- Needed: a mount that hangs a small worm gear motor inside a plastic housing, in line with a driven shaft.
- Datum: motor shaft axis, at the gearbox's front face.
- Gearbox: 32 mm wide, 25 mm deep behind its face, from 14.5 mm above the axis to 31.5 mm below. Four M3 threads, 5 mm deep, at 9 mm each side, 8 mm above and 25 mm below. A 10 mm round boss on the axis stands 0.8 mm proud.
- Housing: four bosses face downward, 22.5 mm above the axis, 10 and 38 mm behind the gearbox's face and 25 mm each side. They take 2.9 mm screws.
- Free space: a coupling starts 7 mm in front of the face; a circuit board lies 27 mm above the axis.
- The coupling accepts up to 1 mm of offset.
- Load: motor weight 1.5 N; 2 N m about the axis when stalled.
- Dry interior, 4 to 50 °C. 3,000 a year.

Two faces at right angles, one for the gearbox and one for the bosses, make this an L of sheet with a single bend. At 3,000 a year, laser cutting avoids a press tool. Galvanised steel, 1.52 mm thick, needs no further finish.

The upright face is 62 mm wide. An 11 mm hole clears the gearbox's boss, and four 3.4 mm holes take the M3 screws. The sheet and a screw head about 2.4 mm high fill 4 mm of the 7 mm in front.

The flange reaches 45 mm back over the gearbox, 6.5 mm clear of it, and four more 3.4 mm holes match the bosses. The holes have play, and the coupling absorbs what misalignment that allows.

A stall puts 2,000 / 50 = 40 N on each side's pair of screws, or 20 N a screw. The free corners are rounded by 4 mm, for the hands that fit it from below.

The part in OpenSCAD (millimetres):

```openscad
// Motor bracket. The origin lies on the motor's shaft, in the face that the gearbox seats on.

$fn = 96;
eps = 0.01;

MOTOR_X = -153;
MOTOR_HOLES = [for (x = [-9, 9], y = [-25, 8]) [x, y]];
SHEET = 1.52;
BRACKET_W = 62;
BRACKET_DROP = 32;
BRACKET_RISE = 21;
BRACKET_REACH = 45;
BRACKET_R = 4;
BRACKET_SCREWS = [for (x = [-163, -191], y = [-25, 25]) [x, y]];
BRACKET_BORE = 11;
M3_CLEAR = 3.4;

top = BRACKET_RISE + SHEET;

// Quarter turn about the centre of the bend
function bend(r, from, to, steps = 24) =
    [for (i = [0 : steps])
        let (a = from + (to - from) * i / steps)
        [-SHEET + r * cos(a), BRACKET_RISE - SHEET + r * sin(a)]];

module side() {
    polygon(concat(
        [[0, -BRACKET_DROP], [SHEET, -BRACKET_DROP]],
        bend(2 * SHEET, 0, 90),
        [[-BRACKET_REACH, top], [-BRACKET_REACH, BRACKET_RISE]],
        bend(SHEET, 90, 0)
    ));
}

// Full-width outline of a leg, with its free end rounded at x = -reach
module leg(reach) {
    linear_extrude(2 * BRACKET_REACH + 2, center = true)
        hull() {
            for (y = [-1, 1])
                translate([BRACKET_R - reach, y * (BRACKET_W / 2 - BRACKET_R)])
                    circle(BRACKET_R);
            translate([0, -BRACKET_W / 2])
                square([BRACKET_REACH, BRACKET_W]);
        }
}

module bracket() {
    difference() {
        intersection() {
            rotate([90, 0, 0])
                linear_extrude(BRACKET_W + 2, center = true)
                    side();
            leg(BRACKET_REACH);
            rotate([0, -90, 0])
                leg(BRACKET_DROP);
        }

        rotate([90, 0, 90])
            translate([0, 0, -eps])
                linear_extrude(SHEET + 2 * eps) {
                    circle(BRACKET_BORE / 2);
                    for (p = MOTOR_HOLES)
                        translate(p)
                            circle(M3_CLEAR / 2);
                }

        for (p = BRACKET_SCREWS)
            translate([p[0] - MOTOR_X, p[1], BRACKET_RISE - eps])
                cylinder(r = M3_CLEAR / 2, h = SHEET + 2 * eps);
    }
}

bracket();
```
